Please design the outer skin of the right aileron on an unmanned aeroplane. Datum: the hinge line at mid-span, x forward, y inboard. The surface is 1,280 long. Its trailing edge lies 139 behind the hinge at the inboard end and 106.5 at the outboard end, and its half thickness at the hinge falls from about 18.5 to 14.5.

Three hinge ribs, each 16 wide and reaching 40 behind the hinge line, go in from below at y = 530, -6.25 and -530. A 3 mm horn stands against the inboard side of the middle one. Each rib holds an arm that leaves forward through the nose, and the surface turns ±20° about it. The arm is 6 thick, with an end of 4.5 radius round the hinge pin, from which its upper and lower edges spread forward at 6.7° each. A web 48 behind the hinge and a rib at each end support the skin inside.

At 40 m/s the air twists the surface with 4.6 N·m. It works outdoors from 0 to 45 °C. We need 60 a year.

The surface tapers in straight lines, so flat sheet can wrap it. I cut one piece of 0.8 mm ASA by laser and fold it hot over a form. The fold is at the nose, which leaves a single bonded seam along the trailing edge. Two skins would need a second seam at the nose, just where the hinge arms pass.

The nose stands 10 ahead of the hinge line, with bends of 10 outside radius. The flanks between nose and trailing edge stay flat, and the web divides them into spans of about 90 at most.

The hinge ribs enter through slots in the lower flank only, so the upper one stays whole behind the hinge line. The outer slots are 16.6 wide and the middle one 19.6, to take the horn as well: 0.3 clear on each side. They end 43 behind the hinge, with 3 mm corners. At the nose each slot runs on up to 11 above the hinge line, for the arm as the surface turns. The inboard hinge sets this height: with the trailing edge 20° up, the arm's upper edge stands 4.5 / cos 26.7° + 9.83 × tan 26.7° = 9.98 high where it passes the skin's outer face. A slot up to 10 would leave 0.02, less than the hinge pin's play, and the arm would rub. With 11 there is about 1 left. The slots are routed after folding.

The model, in CadQuery:

```python
"""Right aileron skin."""

import math
import cadquery as cq

PARTING = 0.08  # half the epoxy line along the trailing edge
PLY = 3
SKIN = 0.8
AILERON_Y = (1545, 2825)
HORN_Y = 3.3
SURFACE_NOSE = 10
HINGE_IN = 110
CLEVIS = (40, 16)
NOSE_NOTCH = 11  # above the hinge line; the inboard arm reaches 9.98
AILERON_SPAN = AILERON_Y[1] - AILERON_Y[0]
MEAN_CHORD, MEAN_RADIUS = 123.0480, 16.4151  # behind and about the hinge, at mid-span
CHORD_TAPER = 0.0252747  # chord gained per mm towards the root
SLOT_END, SLOT_R = -CLEVIS[0] - 3, 3


def aileron_at(y):
    """Nose radius and chord behind the hinge, at y along the hinge."""
    chord = MEAN_CHORD + CHORD_TAPER * y
    return SKIN + PARTING + (MEAN_RADIUS - SKIN - PARTING) * chord / MEAN_CHORD, chord


def hinges(span):
    return span / 2 - HINGE_IN, HORN_Y - (PLY + CLEVIS[1]) / 2 - 0.05, HINGE_IN - span / 2


def surface_corners(radius, chord, inset):
    """Straight flanks that touch a circle about the hinge, and a nose that stays inside it."""
    lean = math.asin((radius - SKIN - PARTING) / chord)
    r = radius - inset
    # the hollow runs out through the trailing edge
    upper = [
        (x, (r + x * math.sin(lean)) / math.cos(lean))
        for x in (-chord - inset / 2, SURFACE_NOSE - inset)
    ]
    return upper + [(x, -z) for x, z in upper[::-1]]


def surface_body(span, inset):
    """Flat faces between the root and tip sections, rounded at the nose."""
    half = span / 2 + 5 * inset
    root, tip = (
        [cq.Vector(x, y, z) for x, z in surface_corners(*aileron_at(y), inset)]
        for y in (half, -half)
    )
    sides = [[root[i - 1], root[i], tip[i], tip[i - 1]] for i in range(4)]
    faces = [
        cq.Face.makeFromWires(cq.Wire.makePolygon(points, close=True))
        for points in (root, tip, *sides)
    ]
    solid = cq.Solid.makeSolid(cq.Shell.makeShell(faces))
    return (
        cq.Workplane(obj=solid)
        .faces(">X")
        .edges("not |Z")
        .fillet(SURFACE_NOSE - inset)
    )


def folded_skin(span):
    """One sheet, folded at the nose and closed along the trailing edge."""
    return surface_body(span, 0).cut(surface_body(span, SKIN))


def clevis_slots(span):
    """Middle and half width of the slot under each hinge; the middle one takes the horn too."""
    return [(y + horn / 2, (CLEVIS[1] + horn) / 2 + 0.3) for y, horn in zip(hinges(span), (0, PLY, 0))]


def surface_skin(span):
    skin = folded_skin(span)
    for y, half in clevis_slots(span):
        slot = (
            cq.Workplane("XY")
            .box(50 - SLOT_END, 2 * half, 50, centered=(False, True, False))
            .edges("|Z and <X")
            .fillet(SLOT_R)
            .translate((SLOT_END, y, -50))
        )
        notch = (
            cq.Workplane("XY")
            .box(50, 2 * half, NOSE_NOTCH + 1, centered=(False, True, False))
            .translate((0, y, -1))
        )
        skin = skin.cut(slot).cut(notch)
    return skin


result = surface_skin(AILERON_SPAN)
```
